At the far end of a small linear stage, this upright supports the tip of the drive screw and stops the carriage if it overruns. Taking the middle of the foot's carriage-side edge as datum, the screw axis is 27 mm up and carries a 6 x 13 x 5 mm bearing from 1 to 6 mm deep, which must be free to move lengthwise; the screw ends at 8.2 mm, the base at 9 mm, and a rail 15 mm wide passes through with its top 9.5 mm up. The base has M3 screws, tightened to 1.3 N m, 11.2 mm either side and 2.5 mm dowels 14.8 mm either side at 6.3 mm, which stand 7.3 and 3 mm up out of it, and the carriage, whose face starts 15.5 mm up and has a 19 mm opening round the axis, can strike with 1.2 kN about 17.5 mm up; make 2,000 a year.

The blow decides this part. It tips the plate about the rear edge of its foot with 1.2 × 17.5 = 21 N m. I put the two M3 only 3 mm from the struck face, 5.7 mm from that edge inside its chamfer. At about 2.2 kN each they hold 25 N m. In the middle of the thickness they would hold only 18 N m.

The plate is milled from 6061-T6 bar, 35 x 9 mm, and anodised. Its shoulders are 20 mm high, so the carriage lands on them with the solid metal below and beside its own opening. Above them a crown of 9.7 mm radius leaves 3.2 mm round the bearing.

The 13 mm bore goes straight through, which lets the bearing float. It is cut in one set-up with the foot. The rail's window is 15.2 x 10 mm, with round reliefs in its upper corners for the cutter. A shallow dimple and two spare M3 threads in the edge complete it.

The model, in OpenSCAD:

```openscad
// End plate. Origin: the middle of its foot's edge on the carriage side.

$fn = 96;

WIDTH = 35;  // the plate, and the base under it
AXIS_Z = 35;  // screw axis above the base's underside
EDGE = 0.3;  // chamfer on machined edges
PITCH = 0.5;  // M3, ISO metric coarse
DRILL_POINT = 118;
DOWEL_D = 2.5;
DOWEL_FREE = DOWEL_D + 0.01;
DOWEL_DRILL = 2.3;
DOWEL_DEPTH = 3.3;
REAMER_SHORT = 0.5;
RAIL_W = 15;
BASE_T = 8;
UPRIGHT_X = 11.2;  // screws and dowels under the plate, either side of its middle
DOWEL_X = 14.8;
WINDOW_W = RAIL_W + 0.2;  // the plate straddles the rail without touching it
WINDOW_H = 10;
PLATE_T = 9;
SHOULDER_H = 20;
CROWN_R = 9.7;
SHOULDER_R = 2;
NECK_R = 3;
DOGBONE_D = 3;
DIMPLE_D = 5;  // clears a grease nipple, where the guide block under the carriage has one
DIMPLE_Z = 13;
DIMPLE_DEPTH = 1;
SPARE_Y = 6.5;  // two empty M3 in the edge, 8 apart to suit a slotted light barrier
SPARE_Z = 11.5;
SPARE_THREAD = 5;
PLATE_SCREWS = [for (side = [-1, 1]) [side * UPRIGHT_X, 3]];  // from below, near the face that the carriage strikes
PLATE_DOWELS = [for (side = [-1, 1]) [side * DOWEL_X, 6.3]];  // take the shear of that blow
PLATE_THREAD = 8.5;
TIP_BEARING = [6, 13, 5];  // 686ZZ: bore, outside, width
TIP_LEAD_IN = 0.5;
SENSOR_PITCH = 8;

centre = AXIS_Z - BASE_T;
eps = 0.01;

// Rotations that point a tool's z axis out of the face it enters
DOWN = [180, 0, 0];
AHEAD = [-90, 0, 0];
BACK = [90, 0, 0];
LEFT = [0, -90, 0];

function drill_point(d) = d / 2 / tan(DRILL_POINT / 2);

// The tap drill's full diameter ends two pitches under the thread.
function drilled_depth(thread) = thread + 2 * PITCH;

// A solid of revolution about z from [radius, z] corners.
module turned(half_section) {
    rotate_extrude() polygon(half_section);
}

// The room of a countersunk blind tapped hole, from z = 0 down.
module blind_thread(d, thread) {
    core = d - PITCH;
    floor_z = drilled_depth(thread);
    mouth = PITCH / 4;
    turned([
        [0, eps], [d / 2 + mouth, eps], [d / 2 + mouth, 0],
        [d / 2, -mouth], [d / 2, -thread],
        [core / 2, -thread], [core / 2, -floor_z],
        [0, -floor_z - drill_point(core)]
    ]);
}

// The room of a bore with a lead-in, from z = 0 down.
module seat(d, depth, lead_in = EDGE) {
    turned([
        [0, eps], [d / 2 + lead_in, eps], [d / 2 + lead_in, 0],
        [d / 2, -lead_in], [d / 2, -depth], [0, -depth]
    ]);
}

// The room of a blind reamed hole, from z = 0 down.
module dowel_hole(d) {
    core = DOWEL_DRILL / 2;
    floor_z = DOWEL_DEPTH + REAMER_SHORT;
    turned([
        [0, eps], [d / 2 + EDGE, eps], [d / 2 + EDGE, 0],
        [d / 2, -EDGE], [d / 2, -DOWEL_DEPTH],
        [core, -DOWEL_DEPTH], [core, -floor_z],
        [0, -floor_z - drill_point(DOWEL_DRILL)]
    ]);
}

// A convex outline as thick as the plate, chamfered around both faces.
module chamfered() {
    hull() {
        translate([0, 0, EDGE]) linear_extrude(PLATE_T - 2 * EDGE) children();
        linear_extrude(PLATE_T) offset(delta = -EDGE) children();
    }
}

module shoulders() {
    hull() {
        translate([-WIDTH / 2, 0]) square([WIDTH, SHOULDER_H - SHOULDER_R]);
        for (side = [-1, 1])
            translate([side * (WIDTH / 2 - SHOULDER_R), SHOULDER_H - SHOULDER_R])
                circle(SHOULDER_R);
    }
}

module crown() {
    translate([-CROWN_R, 0]) square([2 * CROWN_R, centre]);
    translate([0, centre]) circle(CROWN_R);
}

// The hollow fillet between crown and shoulder, with its chamfers.
module neck() {
    root = 1;  // reaches into the crown and the shoulder
    flare = NECK_R + EDGE + eps;
    difference() {
        translate([CROWN_R - root, SHOULDER_H - root, 0])
            cube([NECK_R + root, NECK_R + root, PLATE_T]);
        translate([CROWN_R + NECK_R, SHOULDER_H + NECK_R, 0])
            turned([
                [0, -eps], [flare, -eps], [NECK_R, EDGE],
                [NECK_R, PLATE_T - EDGE], [flare, PLATE_T + eps], [0, PLATE_T + eps]
            ]);
    }
}

module blank() {
    translate([0, PLATE_T, 0]) rotate([90, 0, 0]) {
        chamfered() shoulders();
        chamfered() crown();
        for (m = [0, 1]) mirror([m, 0, 0]) neck();
    }
}

module window() {
    translate([0, PLATE_T + eps, 0]) rotate([90, 0, 0])
        linear_extrude(PLATE_T + 2 * eps) {
            translate([-WINDOW_W / 2, -eps]) square([WINDOW_W, WINDOW_H + eps]);
            for (side = [-1, 1])
                translate([side * WINDOW_W / 2, WINDOW_H]) circle(d = DOGBONE_D);
        }
}

difference() {
    blank();
    window();

    translate([0, 0, centre]) rotate(BACK)
        seat(TIP_BEARING[1], PLATE_T, TIP_LEAD_IN);
    translate([0, PLATE_T, centre]) rotate(AHEAD)
        seat(TIP_BEARING[1], PLATE_T, TIP_LEAD_IN);

    translate([0, 0, DIMPLE_Z]) rotate(BACK)
        turned([
            [0, eps], [DIMPLE_D / 2, eps], [DIMPLE_D / 2, -DIMPLE_DEPTH],
            [0, -DIMPLE_DEPTH - drill_point(DIMPLE_D)]
        ]);

    for (p = PLATE_SCREWS)
        translate([p[0], p[1], 0]) rotate(DOWN) blind_thread(3, PLATE_THREAD);
    for (p = PLATE_DOWELS)
        translate([p[0], p[1], 0]) rotate(DOWN) dowel_hole(DOWEL_FREE);
    for (side = [-1, 1])
        translate([-WIDTH / 2, SPARE_Y, SPARE_Z + side * SENSOR_PITCH / 2])
            rotate(LEFT) blind_thread(3, SPARE_THREAD);
}
```
